Two of these studs hold a balance's removable draft shield to its housing: 8,000 a year. All heights are from the stud's seat, a 10 mm boss with an M4 thread 6.1 mm deep.

A sliding plate in the shield lies between 0.4 and 1.6 mm. Its keyholes have a 5.6 mm slot and a 10 mm round end, 8 mm apart; in the slot the plate must be held down, at the round end it must lift off. The shield's own holes are 9.7 mm wide, and users lower it by hand without seeing them. The stud is first fitted from above, with the shield in place and the plate in its locked position.

A steel drip tray rests on the stud at 7.8 mm and is earthed through it. If someone lifts the balance by its shield, up to 23 N pulls on one stud. Spills and 70% ethanol reach it.

It has to conduct, resist spills and be turned quickly, so 303 stainless from bar, passivated and left bare.

From the seat up, a 5 mm neck 2.2 mm high runs in the plate's slot with 0.6 mm of play. Above it a 9 mm collar overlaps the slot by 1.7 mm on each side, yet passes the 10 mm end of the keyhole. When the stud is fitted from above, its M4 thread goes through the slot and the collar stays on top of the plate.

The last 3 mm taper from 9 to 5 mm. A 5 mm tip finds a 9.7 mm hole even when the shield is 2 mm off, and the cone draws it home. The flat tip ends at 7.8 mm and carries the tray; a screwdriver slot is sawn across it.

The thread is 6 mm long, with a relief 3 mm across under the seat. There 23 N gives 23 / 7.1 = 3.2 MPa.

The model, in OpenSCAD:

```openscad
// Latch bolt. Its cone leads the shield home, and the tray lies on its tip.

$fn = 96;
eps = 0.01;

pitch = 0.7;
tray_z = 102;
latch_z = 94;
bolt_d = 9;
bolt_neck = 5;
bolt_seat_z = latch_z - 0.4;
steel_t = 0.61;
tray_under = tray_z - steel_t;

bolt_neck_h = 2.2;
bolt_thread_d = 4;
bolt_thread_l = 6;
bolt_tip = [5, 3];  // diameter, height of the cone
driver_slot = [0.8, 1];  // width, depth
bolt_h = tray_under - bolt_seat_z;
relief = [3, 1.1];  // thread relief: diameter, width

// The half section of a thread with its relief and lead, from the shoulder at z = 0 downward.
function stud_section(d, length) =
    let (root = relief[0], width = relief[1], lead = 0.7 * pitch)
    [
        [root / 2, 0],
        [root / 2, -width],
        [d / 2, -width],
        [d / 2, lead - length],
        [d / 2 - lead, -length],
        [0, -length]
    ];

module bolt() {
    tip_d = bolt_tip[0];
    cone = bolt_tip[1];

    difference() {
        rotate_extrude()
            polygon(concat(
                [
                    [0, bolt_h],
                    [tip_d / 2, bolt_h],
                    [bolt_d / 2, bolt_h - cone],
                    [bolt_d / 2, bolt_neck_h],
                    [bolt_neck / 2, bolt_neck_h],
                    [bolt_neck / 2, 0]
                ],
                stud_section(bolt_thread_d, bolt_thread_l)
            ));

        // driver slot
        translate([-bolt_d, -driver_slot[0] / 2, bolt_h - driver_slot[1]])
            cube([2 * bolt_d, driver_slot[0], driver_slot[1] + eps]);
    }
}

bolt();
```
